A servo motor's shaft carries 7.2 N m peak and 335 N radially at -24.5 mm, measured from the mounting face and positive rearward; its output is 19 h6 from -40 mm, with a 6 x 6 x 25 key and an M6 end thread 20 mm deep. In order it carries a 20 mm bore seal sleeve from -10 to 2.5, a 20 mm bearing to 14.5, a 24 mm bore rotor pack with a 5 mm wide clocking tab from 19 to 63, a 20 mm bore brake hub with a 5 x 5 x 12 key from 64 to 77.5, a 15 mm bearing from 95 to 106, and a shim and 12 mm bore resolver rotor from 109.5 to 126, where a tab clocks the resolver and a tolerance ring for a 10.5 mm groove grips it. A fitter must also turn the shaft from its rear end with a 5 mm hexagon key; 5,000 are needed yearly.

Everything must slide on from one end or the other, so diameters fall both ways from a 27 mm collar between the front bearing and the rotor. That bearing is a sealed 6004, which allows a shoulder of about 24.6 mm at most; the full collar would be 2.4 mm too large there and could rub on the seal. So the collar's first 1 mm behind the bearing is turned down to 24.5 mm. C45 bar is turned, its keyways milled and its socket broached, and the seats are ground between centres. In holes that open at 90°, a 60° centre would bear only on an edge. So both countersinks are 60°, 8 mm wide at the output end and 7 mm at the tail, and an unbroken cone is left outside the thread and the hexagon's 5.8 mm corners.

The 19 mm end carries the full motor torque. Taken as the 15.5 mm left under the 3.5 mm deep keyway, it sees 10 MPa in torsion and about 11 MPa in bending at the keyway's end, little for C45.

Behind the hub's seat the shaft drops to 19.8 mm, so the hub passes freely. A 0.3 mm edge there leaves a 19.2 mm shoulder for the rear bearing. All four keyways lie on one line, which fixes the resolver's angle to the magnets.

The tail is 11.98 mm, with lands on both sides of the 10.5 mm groove to centre the resolver rotor. Its hexagon socket is 6 mm deep, of which the cone at its mouth leaves 4.3 mm of full flats for the key.

CAD program (OpenSCAD, mm):

```openscad
// Shaft.

$fn = 96;
eps = 0.01;

FRONT_L = 22;
LEAD_IN = 0.5;
FRONT_BEARING = [20, 42, 12];
FRONT_BEARING_Z = 2.5;
REAR_BEARING = [15, 35, 11];
REAR_BEARING_Z = 95;
FRONT_SHOULDER_Z = FRONT_BEARING_Z + FRONT_BEARING[2];
JOURNAL_GRIP = 0.01;
SEAL_SLEEVE = [20, 25, 12.5];  // goes on after the bearing: the seal runs on it, and the driven hub is screwed against its face
SEAL_SLEEVE_Z = FRONT_BEARING_Z - SEAL_SLEEVE[2];
// retaining compound takes up the punched bore's scatter, and the tab clocks the pack
CORE_BORE = 24;
CORE_GRIP = 0.02;
CORE_TAB_W = 5;
CORE_TAB_H = 1.5;
BALANCE_T = 3;
OUTPUT_D = 19;  // 19 h6, with a DIN 6885 key
OUTPUT_L = 40;
END_THREAD = 6;
END_THREAD_L = 20;
END_MOUTH_D = 8;
CENTRE_ANGLE = 60;  // both end holes open as seats for the grinding centres, wider than the thread and the hexagon's corners
OUTPUT_KEY = [6, 25];
OUTPUT_KEY_Z = -24.5;
OUTPUT_KEY_DEPTH = 3.5;
COLLAR_D = 27;
COLLAR_END = FRONT_L - BALANCE_T;
COLLAR_STEP_D = 24.5;  // keeps the collar off the seal of the 6004, which allows a shoulder of 24.6
COLLAR_STEP_L = 1;
HUB_BORE = 20;
HUB_GRIP = 0.02;
HUB_Z = 64;
HUB_L = 13.5;
HUB_KEY = [5, 12];
HUB_KEY_DEPTH = 3;
KEY_GRIP = 0.03;  // keyways P9
NECK_D = 19.8;  // lets the hub pass, and leaves the 6202 its abutment of 19.2
NECK_EDGE = 0.3;
TAIL_PLAY = 0.02;  // the lands on both sides of the groove centre the resolver's rotor
TAIL_GROOVE_D = 10.5;
TAIL_GROOVE_Z = [112.5, 120.7];
TAIL_KEYWAY_W = 3;
TAIL_KEYWAY_Z = 121;
TAIL_KEYWAY_FLOOR = 4.7;
SOCKET_AF = 5;
SOCKET_PLAY = 0.06;
SOCKET_L = 6;
SOCKET_PILOT_L = 8;
SOCKET_MOUTH_D = 7;
RESOLVER_Z = 110;
RESOLVER_L = 16;
RESOLVER_ROTOR_D = [12, 21];
SHIM = [12, 18, 0.5];  // chosen from 0.2 to 0.8 for the stack's length, so that the resolver's halves lie within 0.1

SHAFT_END = RESOLVER_Z + RESOLVER_L;
SHIM_Z = RESOLVER_Z - SHIM[2];
JOURNAL_Z = SEAL_SLEEVE_Z + LEAD_IN;  // the sleeve overhangs the journal's lead-in
HUB_END = HUB_Z + HUB_L;
JOURNAL_D = FRONT_BEARING[0] + JOURNAL_GRIP;
HUB_SEAT_D = HUB_BORE + HUB_GRIP;

// diameter, start, end, edge
SHAFT_STEPS = [
    [OUTPUT_D, -OUTPUT_L, JOURNAL_Z, LEAD_IN],
    [JOURNAL_D, JOURNAL_Z, FRONT_SHOULDER_Z, (JOURNAL_D - OUTPUT_D) / 2],
    [COLLAR_STEP_D, FRONT_SHOULDER_Z, FRONT_SHOULDER_Z + COLLAR_STEP_L, 0],
    [COLLAR_D, FRONT_SHOULDER_Z + COLLAR_STEP_L, COLLAR_END, 0],
    [CORE_BORE + CORE_GRIP, COLLAR_END, HUB_Z, LEAD_IN],
    [HUB_SEAT_D, HUB_Z, HUB_END, (HUB_SEAT_D - NECK_D) / 2],
    [NECK_D, HUB_END, REAR_BEARING_Z, NECK_EDGE],
    [REAR_BEARING[0] + JOURNAL_GRIP, REAR_BEARING_Z, SHIM_Z, LEAD_IN],
    [RESOLVER_ROTOR_D[0] - TAIL_PLAY, SHIM_Z, SHAFT_END, LEAD_IN]
];

// width, start, end, floor
KEYWAYS = [
    [OUTPUT_KEY[0] - KEY_GRIP, OUTPUT_KEY_Z - OUTPUT_KEY[1] / 2, OUTPUT_KEY_Z + OUTPUT_KEY[1] / 2, OUTPUT_D / 2 - OUTPUT_KEY_DEPTH],
    [CORE_TAB_W, COLLAR_END + 0.4, HUB_Z + CORE_TAB_W, CORE_BORE / 2 - CORE_TAB_H - 0.2],
    [HUB_KEY[0] - KEY_GRIP, HUB_Z + (HUB_L - HUB_KEY[1]) / 2, HUB_Z + (HUB_L + HUB_KEY[1]) / 2, HUB_BORE / 2 - HUB_KEY_DEPTH],
    [TAIL_KEYWAY_W, TAIL_KEYWAY_Z, SHAFT_END + TAIL_KEYWAY_W, TAIL_KEYWAY_FLOOR]
];

function step_points(d, start, end, edge) =
    let (r = d / 2)
    concat(
        end <= FRONT_SHOULDER_Z ? [[r - edge, start], [r, start + LEAD_IN]] : [[r, start]],
        start >= COLLAR_END ? [[r, end - LEAD_IN], [r - edge, end]] : [[r, end]]
    );

// [radius, z] from the output end to the tail, each corner once.
function shaft_profile() =
    let (points = [for (s = SHAFT_STEPS) each step_points(s[0], s[1], s[2], s[3])])
    [for (i = [0 : len(points) - 1])
        if (i == 0 || norm(points[i] - points[max(i - 1, 0)]) > 0.001) points[i]];

// A round-ended slot along Z, open toward +Y.
module keyway(width, start, end, floor_y) {
    hull()
        for (z = [start + width / 2, end - width / 2])
            translate([0, floor_y, z])
                rotate([-90, 0, 0])
                    cylinder(h = COLLAR_D, d = width);
}

// A hole up along Z from the origin, with a conical seat at its mouth.
module centre_hole(d, mouth_d, depth) {
    slope = tan(CENTRE_ANGLE / 2);
    rotate_extrude()
        polygon([
            [0, -eps],
            [mouth_d / 2 + eps * slope, -eps],
            [d / 2, (mouth_d - d) / 2 / slope],
            [d / 2, depth],
            [0, depth]
        ]);
}

module shaft() {
    difference() {
        rotate_extrude()
            polygon(concat([[0, -OUTPUT_L]], shaft_profile(), [[0, SHAFT_END]]));

        // for the tolerance ring
        translate([0, 0, TAIL_GROOVE_Z[0]])
            linear_extrude(TAIL_GROOVE_Z[1] - TAIL_GROOVE_Z[0])
                difference() {
                    circle(d = COLLAR_D);
                    circle(d = TAIL_GROOVE_D);
                }

        for (k = KEYWAYS)
            keyway(k[0], k[1], k[2], k[3]);

        // M6
        translate([0, 0, -OUTPUT_L])
            centre_hole(END_THREAD, END_MOUTH_D, END_THREAD_L);

        translate([0, 0, SHAFT_END])
            rotate([180, 0, 0])
                centre_hole(SOCKET_AF, SOCKET_MOUTH_D, SOCKET_PILOT_L);

        // takes a 5 mm hexagon key, to turn the arm by hand
        translate([0, 0, SHAFT_END - SOCKET_L])
            cylinder(h = SOCKET_L + eps, r = (SOCKET_AF + SOCKET_PLAY) / 2 / cos(30), $fn = 6);
    }
}

shaft();
```
